Crews must lock a camera gimbal of up to 9.9 kg onto a drone, or a 3.7 kg battery cradle under it, by hand and without play, using this socket for both (100 a year). It is screwed down by four M3 screws on a 36 mm circle and receives a plug of 24.97 mm diameter that enters 21 mm, with a 3.1 mm wide slot across its end and a 46 mm flange that must stay 0.5 mm clear; a groove in the plug, 4 wide and 22 in diameter, is centred 15 from the flange. A 10.4 mm cable plug passes along the axis, the joint resists 2 N m of twist, and a bought M4 cam lever with 0.65 mm of draw and an M5 spring catch are available.

Three jobs are kept apart: a catch holds the plug in, dowels stop it turning, and a collar takes out the play.

The socket is milled from 6061-T6, 24 mm high. Its 46 mm base has room for M3 threads 10 deep outside the 25 mm bore. The bore stops 3 mm above the base, and the plug seats on that floor. Two 3 mm dowel holes there, 18.5 apart, take the twist: 2 N m puts 108 N on each dowel.

The upper part narrows to a 33 mm collar with a 4 mm wall. A 1.5 mm slit under half of it, and a 2.4 mm split between two ears, free only that half. The M4 lever draws it shut, while the other half stays solid with the base and keeps the plug upright.

The M5 catch enters the solid side, 9.5 above the base, level with the groove. A 12 mm hole passes the cable plug, and a 0.5 mm chamfer leads the plug in.

The model, in FreeCAD:

```python
"""Release socket."""

import math
import FreeCAD as App
import Part
from FreeCAD import Vector

LEAD_IN = 0.5
QR_D, QR_L, QR_BODY, QR_SLIT, QR_COLLAR, QR_PCD, QR_THREAD = 46, 24, 13.5, 1.5, 33, 36, 10
PLUG_D = 25
PLUG_L = 21
QR_WAY = 12
CATCH_Z = 9.5
QR_EAR_X = 22
QR_EAR_W = 14
QR_SPLIT = 2.4
KEY_R = 9.25
KEY_D = 3
QR_SCREW_Z = (QR_L + QR_BODY + QR_SLIT) / 2
PITCH = {3: 0.5, 4: 0.7, 5: 0.8, 6: 1}
CLEAR = {3: 3.4, 4: 4.5, 5: 5.5, 6: 6.6}


def square(pcd):
    """Four places on a circle, at 45 degrees to the axes."""
    a = pcd / 2 / math.sqrt(2)
    return [(a, a), (-a, a), (-a, -a), (a, -a)]


def pins(points, d, length, way=(0, 0, 1)):
    """Cylinders that start at the points and run along way."""
    return [Part.makeCylinder(d / 2, length, Vector(*p), Vector(*way)) for p in points]


def holes(shape, points, d, depth, way=(0, 0, -1)):
    return shape.cut(pins(points, d, depth, way))


def tapped(shape, points, d, depth, way=(0, 0, -1)):
    """Blind threads, with the core hole three pitches deeper."""
    shape = holes(shape, points, d, depth, way)
    return holes(shape, points, d - PITCH[d], depth + 3 * PITCH[d], way)


def mouth(shape, point, d, way):
    """The lead-in of a bore."""
    return shape.cut(Part.makeCone(d / 2 + LEAD_IN, d / 2, LEAD_IN, Vector(*point), Vector(*way)))


def level(points, z):
    return [(x, y, z) for x, y in points]


KEYS = [(0, y, QR_L - PLUG_L) for y in (KEY_R, -KEY_R)]


def make_release_socket():
    """Its base is at z = 0; a slit frees half of the collar, which the lever draws shut."""
    height = QR_L - QR_BODY
    ear = Part.makeBox(20, QR_EAR_W, height, Vector(QR_EAR_X - 5.5 - 10, -QR_EAR_W / 2, QR_BODY))
    ear = ear.makeFillet(1.5, [e for e in ear.Edges if abs(e.Length - height) < 0.01])
    collar = Part.makeCylinder(QR_COLLAR / 2, height, Vector(0, 0, QR_BODY))
    collar = collar.fuse(ear).removeSplitter()
    corners = [
        e for e in collar.Edges
        if abs(math.hypot(e.CenterOfMass.x, e.CenterOfMass.y) - QR_COLLAR / 2) < 0.01
        and abs(e.CenterOfMass.y) > 1
    ]
    collar = collar.makeFillet(2.5, corners)

    socket = Part.makeCylinder(QR_D / 2, QR_BODY).fuse(collar).removeSplitter()
    socket = holes(socket, [(0, 0, QR_L)], PLUG_D, PLUG_L)
    socket = mouth(socket, (0, 0, QR_L), PLUG_D, (0, 0, -1))
    socket = holes(socket, [(0, 0, QR_L)], QR_WAY, QR_L)
    socket = socket.cut(Part.makeBox(QR_D, QR_D, QR_SLIT, Vector(0, -QR_D / 2, QR_BODY)))
    socket = socket.cut(Part.makeBox(QR_D, QR_SPLIT, QR_L, Vector(0, -QR_SPLIT / 2, QR_BODY)))
    socket = holes(socket, [(QR_EAR_X, QR_EAR_W / 2, QR_SCREW_Z)], CLEAR[4], QR_EAR_W, (0, -1, 0))
    socket = holes(socket, KEYS, KEY_D, QR_L - PLUG_L)
    socket = holes(socket, [(-QR_D / 2, 0, CATCH_Z)], 5, QR_D / 2, (1, 0, 0))
    socket = tapped(socket, level(square(QR_PCD), 0), 3, QR_THREAD, (0, 0, 1))
    return socket.removeSplitter()


result = make_release_socket()
Part.show(result)
```
